Design the post that lifts a satellite antenna at least 75 mm above a 4 mm metal bracket on a drone, so that it sees the sky over the batteries. The bracket offers a round pad 26 mm across with a 9 mm cable hole in its middle and two 3.4 mm holes 8.5 mm to either side, screwed from below with 2.9 by 13 tapping screws; the antenna is 24 mm across, 46 high and weighs 15 g, and screws on to a 1/4-36 bulkhead jack with an 8 mm hexagon 2 mm thick, an 11 mm thread and an 8 mm nut. Rotors shake it at 53 to 77 Hz in all weathers, and 400 are made a year.

The antenna is light, so stiffness for little mass matters more than strength. I use a tube as wide as the pad, 26 mm, with a 1.3 mm wall, 82 mm high. It is sintered in PA12, which forms the closed ends and the pocket inside without a core.

The bottom 9 mm is thick, to give the tapping screws their full grip in 2.4 mm pilots. Its middle has a 10 mm bore: the jack goes in from below, and its hexagon is 9.2 mm across corners.

Near the top is a 4 mm deck. A hexagonal pocket, 8.4 across flats and 2 mm deep, holds the jack from beneath, so it can't turn when the nut or the antenna is tightened. The nut lies in a 13 mm recess above. The rim narrows to 24 mm to meet the antenna flush, and the antenna covers the nut.

The part in CadQuery (millimetres):

```python
"""Mast."""

from math import sqrt
import cadquery as cq

PILOT = {2.2: 1.8, 2.9: 2.4}                    # pilot holes for tapping screws
MAST_D = 26
MAST_H = 82
ANTENNA_D = 24
MAST_SCREW_Y = 8.5
MAST_DECK = 4


r, seat = MAST_D / 2, MAST_H - MAST_DECK
mast = (
    cq.Workplane("XZ")
    .polyline([
        (5, 0), (r - 1, 0), (r, 2), (r, MAST_H - 1.5), (ANTENNA_D / 2, MAST_H), (6.5, MAST_H),
        (6.5, seat + 2), (3.4, seat + 2), (3.4, seat - 2), (r - 1.3, seat - 2), (r - 1.3, 9), (5, 9),
    ])
    .close()
    .revolve(360, (0, 0, 0), (0, 1, 0))
)
jack_nut = cq.Workplane("XY", origin=(0, 0, seat - 2)).polygon(6, 2 * 8.4 / sqrt(3)).extrude(2)
mast = mast.cut(jack_nut)   # keeps the jack from turning
screw_holes = (
    cq.Workplane("XY")
    .pushPoints([(-MAST_SCREW_Y, 0), (MAST_SCREW_Y, 0)])
    .circle(PILOT[2.9] / 2)
    .extrude(9)
)
mast = mast.cut(screw_holes)

result = mast
```
